In an integrated motor the magnetic encoder chip sits close to a switching power stage. This part keeps the power stage's stray field from the chip.

- Seats: four flat metal ribs in one plane with M2 threads, 31 x 11 mm apart, centred on the shaft axis. That plane is the datum.
- Encoder board: 25.4 x 18.8 mm, centred on the axis, with its back 2 mm in front of the datum. Its screw heads stand 1.6 mm out of that back.
- The board's socket and leads are on its front, 3.2 mm and more before the datum, and leave over one long edge.
- Side walls stand 37.4 mm apart. Round posts, 6.1 mm thick, stand on a 27 mm square.
- Temperature up to about 90 °C, dry air.
- 30,000 a year.

A field is best led round the chip, so the material is soft magnetic steel: DC01, 0.5 mm thick and zinc-plated against rust. A progressive die pierces, trims, bends and parts it.

The plate is 36 mm wide, 0.7 mm clear of each side wall, and 16.4 mm high at its ends. Lying flat on the ribs, it stays 0.4 mm clear of the encoder board's screw heads.

A flat plate would leave the board's long edges open to the side. Two skirts, 19 mm wide, therefore turn toward the board. They stand 20.4 mm apart outside and 19.4 mm inside, which leaves 0.3 mm beside the board. At 2.8 mm overall height they reach just past the board's back and end before the socket and its leads. They also end short of the round posts.

Four 2.2 mm holes take the M2 screws.

The model, in CadQuery:

```python
"""Shield. Soft steel between the encoder and the power stage; its skirts turn toward the encoder board, along +z.

z = 0 is the plate's face toward the power stage; the datum, where the plate lies on the ribs, is z = 0.5.
"""

import cadquery as cq

SHIELD_POSTS = (31, 11)
SMALL_CLEAR = 2.2
SHIELD_T = 0.5
SHIELD_W = 36
SHIELD_H = 16.4
SKIRT_W, SKIRT_OUT, SKIRT_H, SKIRT_R = 19, 10.2, 2.8, 0.5

ON_FLOOR = (True, True, False)

root = SKIRT_OUT - SHIELD_T - SKIRT_R
plate = (
    cq.Workplane("XY")
    .box(SHIELD_W, SHIELD_H, SHIELD_T, centered=ON_FLOOR)
    .union(cq.Workplane("XY").box(SKIRT_W, 2 * root, SHIELD_T, centered=ON_FLOOR))
    .edges("|Z")
    .filter(lambda e: abs(e.Center().y) < root - 0.1)
    .fillet(SKIRT_R)
    .faces(">Z")
    .workplane(origin=(0, 0, 0))
    .rarray(*SHIELD_POSTS, 2, 2)
    .hole(SMALL_CLEAR)
)

inside = (
    cq.Workplane("XY", origin=(0, 0, SHIELD_T))
    .box(SKIRT_W, 2 * (SKIRT_OUT - SHIELD_T), SKIRT_H - SHIELD_T, centered=ON_FLOOR)
    .edges("|X and <Z")
    .fillet(SKIRT_R)
)
channel = (
    cq.Workplane("XY")
    .box(SKIRT_W, 2 * SKIRT_OUT, SKIRT_H, centered=ON_FLOOR)
    .edges("|X and <Z")
    .fillet(SKIRT_R + SHIELD_T)
    .cut(inside)
)

result = plate.union(channel)
```
